The moving stage of a two-stage lift mast has an upright rail on each side. Design that rail; both sides should use the same piece, 600 a year.

Heights are from the rail's lower end.

- Inside it run two carriage rollers, 70.4 mm in diameter and 29 mm wide, 331 mm apart. They press fore and aft with up to 15.3 kN each, in opposite directions. The upper one climbs to 1,175 mm. They pass 2 mm from the web, and a bronze pad in the middle of each slides on it with 0.5 mm of play and takes the side load.
- On its back the rail carries two roller stubs at 35 and 380 mm, each with a 40 mm spigot to be welded in. Their rollers run in the fixed mast.
- A tie plate is joined to the lower end for good.
- A 25 mm crosshead lies on top, at 1,193 mm. It has an opening at each rail, 62 mm wide between the flanges, into which the upper roller rises 17 mm. It must come off, as the carriage goes in from above. Rams push it up and chains pull it down almost equally, so little force reaches the rail.

The tracks are greased by brush.

The rollers need two parallel tracks and a web to carry the stubs, which is a channel. I take S355 mast section, 101 x 45 mm and 15 mm thick all round, and saw it to 1,193 mm. Its 71 mm gap gives the 70.4 mm rollers 0.6 mm of play.

The roller couple is 15.3 kN x 331 mm = 5.1 kN m. The section modulus is about 58,800 mm³, so bending gives 86 MPa. Track wear under the rollers is the greater risk and needs a life test.

Two 40 mm bores go through the web for the stubs' spigots, milled in one set-up so that both rollers stand in line. The 15 mm web gives the welds depth. On the inside they are dressed flush, as the carriage's pads slide over them.

The top end has four M8 threads, 18 mm deep, two in line with each flange. The crosshead screws down there and comes off again. The hole pattern is symmetrical, so one piece serves both sides.

CAD program (CadQuery, mm):

```python
"""Inner channel."""

import math
import cadquery as cq

TOP = 1308
FRAME_Z, FRAME_T = 20, 55
FRAME_TOP = FRAME_Z + FRAME_T
MAST_W = 101
MAST_H = 45
MAST_T = 15
TIE_T = 15
CROSSHEAD_T = 25
INNER_LOW, INNER_TOP = FRAME_TOP + TIE_T, TOP - CROSSHEAD_T
MAST_GUIDE_Z = (125, 470)
STUB_D = 40
PITCH = {3: 0.5, 4: 0.7, 5: 0.8, 6: 1, 8: 1.25, 10: 1.5, 12: 1.75, 16: 2}
POINT = math.tan(math.radians(31))  # of a 118 degree drill


def tapped(m, depth):
    """A blind tapped hole, down from the origin. It is drilled past its tap."""
    drill_r = round(m - PITCH[m] + 0.001, 1) / 2
    drill_depth = depth + 3 * PITCH[m]
    return (
        cq.Workplane("XZ")
        .polyline([
            (0, 0),
            (m / 2, 0),
            (m / 2, -depth),
            (drill_r, -depth),
            (drill_r, -drill_depth),
            (0, -drill_depth - drill_r * POINT),
        ])
        .close()
        .revolve(360, (0, 0), (0, 1))
    )


def channel_section():
    """Mast channel: its back on y = 0, its flanges toward +y."""
    w, inner = MAST_W / 2, MAST_W / 2 - MAST_T
    return cq.Workplane("XY").polyline(
        [(-w, 0), (w, 0), (w, MAST_H), (inner, MAST_H), (inner, MAST_T), (-inner, MAST_T), (-inner, MAST_H), (-w, MAST_H)]
    ).close()


INNER_L = INNER_TOP - INNER_LOW
CROSSHEAD_SCREWS = [(s * (MAST_W - MAST_T) / 2, y) for s in (-1, 1) for y in (11, 31)]

channel = (
    channel_section()
    .extrude(INNER_L)
    .copyWorkplane(cq.Workplane("XZ"))
    .pushPoints([(0, z - INNER_LOW) for z in MAST_GUIDE_Z])
    .circle(STUB_D / 2)
    .cutBlind(-MAST_T)
)

screw_hole = tapped(8, 18)
for x, y in CROSSHEAD_SCREWS:
    channel = channel.cut(screw_hole.translate((x, y, INNER_L)))

result = channel
```
